The camera of a robotic mower looks out through this part, which also holds its circuit board. Datum: camera axis at the seat on the front plate; u sideways, v up, w forward, mm.
- Front plate: ledge at w 0 inside an outline with corners (±49, −25.5), (±41.5, 17); the ledge is 2 wide, and the plate's front is at w 2. At both sides of the outline the plate's grille is sunk to w 0.
- Window: clear pane 30 × 18, radius 6, put in from behind; its flange, 34.6 × 22.6, lies at w −11.
- Board: 84 × 38, front at w −24, four 2.9 mm screws at (±35, −15) and (±35, 8). The lens's tip is at w −12.6.
- Free view wanted: 65° to each side, 40° up, 50° down.
- It is the most visible part of the nose, and should stand out from the dark plate round it. Sun and rain.

The view sets the shape. The lens sits 14.6 mm behind the front edge, so the opening must flare. It grows from the 30 × 18 mm pane to an edge 42 mm out at each side, 14.7 mm above the axis and 23.2 mm below. Seen from the lens's tip that is about 70° sideways, 45° up and 58° down.

The rim is 2 mm thick, rests on the plate's ledge and ends level with its front. At the sides, where the grille is sunk, it stands 2 mm proud, so its outer edge shows and is painted too. At the bottom of the funnel a 2 mm lip takes the window from behind, so its bonded flange stays out of sight.

Four bosses reach back to w −24 and carry the board. Camera and window thus hang on one piece, and the 0.4 mm gap between lens and pane depends on few tolerances.

It is injection moulded in PC-ABS, which takes paint well, and painted silver to stand out. The two bonded faces are masked, so the adhesive holds on plastic and not on paint.

The part in CadQuery (millimetres):

```python
"""Camera bezel."""

import math
import cadquery as cq

BOARD = (2.9, 9.5, 5.5, 2.3, 3.4, 6.2)
FUNNEL = [(49, -25.5, 11), (41.5, 17, 12)]
FACE_T = 2
FUNNEL_DEPTH = 12
WINDOW = (30, 18, 6)
VISION_W = -24
VISION_HOLES = [(u, v) for u in (-35, 35) for v in (-15, 8)]


def tan(degrees):
    return math.tan(math.radians(degrees))


def both(half):
    """A symmetric outline from the corners of its right half."""
    return [*half, *((-x, *rest) for x, *rest in reversed(half))]


def contour(corners, z=0, grow=0):
    """The closed wire through corners (x, y, radius) at height z, moved outward by grow."""
    points = [cq.Vector(x, y, 0) for x, y, _ in corners]
    turns = []
    for k, p in enumerate(points):
        a = (p - points[k - 1]).normalized()
        b = (points[(k + 1) % len(points)] - p).normalized()
        half_bend = a.getAngle(b) / 2
        out = cq.Vector((a + b).y, -(a + b).x, 0).normalized()
        p = p + out * (grow / math.cos(half_bend))
        r = corners[k][2] + grow
        leg = r * math.tan(half_bend)
        turns.append((p - a * leg, p - out * (r * (1 / math.cos(half_bend) - 1)), p + b * leg))
    outline = cq.Workplane("XY", origin=(0, 0, z)).moveTo(turns[0][0].x, turns[0][0].y)
    for k, (start, middle, end) in enumerate(turns):
        if k:
            outline = outline.lineTo(start.x, start.y)
        outline = outline.threePointArc((middle.x, middle.y), (end.x, end.y))
    return outline.close().val()


def loft(*wires):
    return cq.Workplane(obj=cq.Solid.makeLoft(list(wires), True))


def turn(profile, places):
    """Revolves a profile (r, z) about z, at each place."""
    body = cq.Workplane("XZ").polyline(profile).close().revolve(360, (0, 0), (0, 1)).val()
    return cq.Workplane("XY").pushPoints(places).eachpoint(lambda loc: body.moved(loc))


def pins(places, z0, z1, d, draft=0.0):
    """Round bosses of diameter d at z0, which narrow toward z1 by the draft."""
    return turn([(0, z0), (d / 2, z0), (d / 2 - abs(z1 - z0) * tan(draft), z1), (0, z1)], places)


def pilots(places, z0, z1, screw):
    """Cored holes for thread-forming screws, with a lead-in at z0."""
    way, r = math.copysign(1, z1 - z0), screw[3] / 2
    return turn(
        [
            (0, z0 - way),
            (r + 0.5, z0 - way),
            (r + 0.5, z0),
            (r, z0 + 0.6 * way),
            (r - abs(z1 - z0) * tan(0.55), z1),
            (0, z1),
        ],
        places,
    )


def pane(grow, w):
    width, height, r = WINDOW
    return contour(both([(width / 2, -height / 2, r), (width / 2, height / 2, r)]), w, grow)


floor = FACE_T - FUNNEL_DEPTH
funnel = both(FUNNEL)

window = (
    cq.Workplane("XY", origin=(0, 0, floor + 1))
    .rect(WINDOW[0], WINDOW[1])
    .extrude(-3)
    .edges("|Z")
    .fillet(WINDOW[2])
)

result = (
    loft(contour(funnel, 0), contour(funnel, FACE_T, -FACE_T * tan(4)))
    .union(loft(contour(funnel, 0, -2.3), pane(2.5, floor - 1)))
    .union(pins(VISION_HOLES, VISION_W, 0, BOARD[5], -0.7))
    .cut(loft(contour(funnel, FACE_T, -2.3), pane(0, floor + 1)))
    .cut(window)
    .cut(pilots(VISION_HOLES, VISION_W, -6, BOARD))
)
```
